Where a drive shaft leaves a robot's sealed body, this piece carries its inner bearing and keeps water out. Along the shaft, from the robot's middle, the 3 mm body wall lies at 149 to 152 mm, with a 40.6 mm hole and four 5.5 mm holes on a 52 mm circle. The bearing is 32 mm outside and lies at 140 to 149; it must not move endwise. The shaft has a 19 mm collar from 149 to 157 and a seal seat of 15 mm from there to 176. A chain runs up to 134 and a retaining ring begins at 182. A frame rail with a 40.3 mm eye rests round the piece at 164 to 170. The bearing brings up to 1,030 N. Forty are needed a year.

One turned piece in 6061 does it all: a 40 mm barrel from 136 to 174, with a 62 mm flange against the inside of the wall. The barrel fits the wall's hole and the rail's eye, and stays 2 mm clear of the chain.

The flange is 10 mm thick and tapped M5 right through, so the screws go in from outside, where there is room for a spanner.

The bearing's bore is 31.99 mm, a light press. A shoulder at 149 and a ring in a 33.7 mm groove hold it endwise. The groove leaves 3.2 mm of wall, and 1,030 N on a 32 × 9 mm seat is only 3.6 MPa. Bore and groove are cut in one chucking.

Beyond the shoulder a 24 mm bore clears the collar. The outer 7 mm take a 15 × 26 lip seal, which guards bearing and body together against water along the shaft. Water could also creep in round the barrel and along the screws' threads, so flange and screws are bedded in sealant.

CAD program (CadQuery, mm):

```python
"""Bearing housing."""

import cadquery as cq

BEARINGS = {"6000": (10, 15.1, 26, 8), "6002": (15, 20.4, 32, 9), "6805": (25, 28.8, 37, 7), "6901": (12, 15.8, 24, 6)}  # bore, inner ring, outside, width
PRESS = 0.01
TUB_X = 152
TUB_T = 3
HOUSING_X, HOUSING_D, HOUSING_FLANGE, HOUSING_PCD = (136, 174), 40, 62, 52
SHAFT_BEARING_X, HOUSING_BORE, SEAL = 140, 24, (15, 26, 7)  # this bearing holds the shaft endwise; the one at the shaft's outer end floats

SHAFT_BEARING = BEARINGS["6002"]
FLANGE_X = (TUB_X - TUB_T - 10, TUB_X - TUB_T)
HOUSING_STEP, HOUSING_RELIEF, HOUSING_GROOVE, SEAL_X = SHAFT_BEARING_X + SHAFT_BEARING[3], 28, (33.7, 1.3), HOUSING_X[1] - SEAL[2]  # DIN 472

(a, b), seat, clip = HOUSING_X, SHAFT_BEARING[2] - PRESS, SHAFT_BEARING_X
section = [
    (seat + 1, a), (HOUSING_D, a), (HOUSING_D, FLANGE_X[0]), (HOUSING_FLANGE, FLANGE_X[0]),
    (HOUSING_FLANGE, FLANGE_X[1]), (HOUSING_D, FLANGE_X[1]), (HOUSING_D, b - 1), (HOUSING_D - 2, b),
    (SEAL[1] + 1, b), (SEAL[1], b - 0.8), (SEAL[1], SEAL_X), (HOUSING_BORE, SEAL_X),
    (HOUSING_BORE, HOUSING_STEP + 1), (HOUSING_RELIEF, HOUSING_STEP + 1), (HOUSING_RELIEF, HOUSING_STEP),
    (seat, HOUSING_STEP), (seat, clip), (HOUSING_GROOVE[0], clip),
    (HOUSING_GROOVE[0], clip - HOUSING_GROOVE[1]), (seat, clip - HOUSING_GROOVE[1]), (seat, a + 0.5),
]  # diameter, z

housing = (
    cq.Workplane("XZ")
    .polyline([(d / 2, z) for d, z in section])
    .close()
    .revolve(360, (0, 0, 0), (0, 1, 0))
)
bolt_holes = (
    cq.Workplane("XY", origin=(0, 0, FLANGE_X[0]))
    .polarArray(HOUSING_PCD / 2, 45, 360, 4)
    .circle(5 / 2)
    .extrude(10)
)

result = housing.cut(bolt_holes)
```
